- One of two lengthwise members under a wheeled picking robot of 270 kg.
- Datum: the member's middle.
- A bumper closes each end, its inner face 680 from the datum, held by one M8 screw on the member's axis.
- Below, legs hang at ±380, each on a vertical M8 screw from above. A post stands on top at 0, on an M8 screw from below.
- Inboard, 40 mm square cross members meet it at ±540. A stub opposite each is held by the same horizontal M8 screw, which passes right through.
- Wheel mounts, brackets and the deck are fixed to it with M6 screws, at three places near each end.
- Load: 1,330 N, taken as spread evenly between wheels 1,240 apart.
- Outdoors, damp. 20 a year.

Near each end things bolt on from below, from above and from inboard, so I use slotted 40 × 40 profile: any M6 nut finds a place without a drilled hole. Sawn 6063-T6 needs no weld jig.

It is 1,360 long, to fit exactly between the bumpers. Both ends are tapped M8 in the core, 19 deep, for the bumpers' screws. Three vertical 9 mm holes take the screws of legs and post, and two horizontal ones those of the cross members.

An even load gives 1,330 × 1.24 / 8 = 206 Nm at the middle, just where a hole is. The section there has about 9.8 cm⁴, so the stress is about 42 MPa, far below what 6063-T6 bears. The sag comes to between 4 and 5 mm, with no help counted from the deck or the posts.

CAD program (CadQuery, mm):

```python
"""Chassis rail. It runs along z from one end, so its middle, the datum, lies at z = 680; y is vertical, x horizontal."""

import cadquery as cq

SIDES = (1, -1)
CLEAR = 9  # clearance holes

# 40 x 40, slot 8
size, slot, lip, inside, shoulder, depth = 40, 8.2, 4.3, 20, 8.3, 12.25
corner, core, thread, tap = 2.5, 6.8, 8, 19

POST_Y = 540
BASE_HALF = 720
LEG_Y = 380
length = 2 * BASE_HALF - 80  # from bumper to bumper


def quarter_turns(points, count):
    for _ in range(count):
        points = [(-v, u) for u, v in points]
    return points


half, floor = size / 2, inside / 2 - (depth - shoulder)
side = [
    (half - corner, half),
    (slot / 2, half),
    (slot / 2, half - lip),
    (inside / 2, half - lip),
    (inside / 2, half - shoulder),
    (floor, half - depth),
]
side += [(-u, v) for u, v in side[::-1]]
section_corners = [c for turn in range(4) for c in quarter_turns(side, turn)]
void = [(12, 12), (18, 12), (18, 16.5), (16.5, 18), (12, 18)]

rail = cq.Workplane("XY").polyline(section_corners).close().extrude(length)

voids = cq.Workplane("XY").circle(core / 2)
for turn in range(4):
    voids = voids.polyline(quarter_turns(void, turn)).close()
rail = rail.cut(voids.extrude(length))

# tapped ends
rail = rail.faces("<Z").workplane(origin=(0, 0, 0)).hole(thread, tap)
rail = rail.faces(">Z").workplane(origin=(0, 0, length)).hole(thread, tap)

leg_holes = (
    cq.Workplane("XZ")
    .pushPoints([(0, length / 2 + y) for y in (-LEG_Y, 0, LEG_Y)])
    .circle(CLEAR / 2)
    .extrude(half, both=True)
)
post_holes = (
    cq.Workplane("YZ")
    .pushPoints([(0, length / 2 + s * POST_Y) for s in SIDES])
    .circle(CLEAR / 2)
    .extrude(half, both=True)
)

result = rail.cut(leg_holes).cut(post_holes)
```
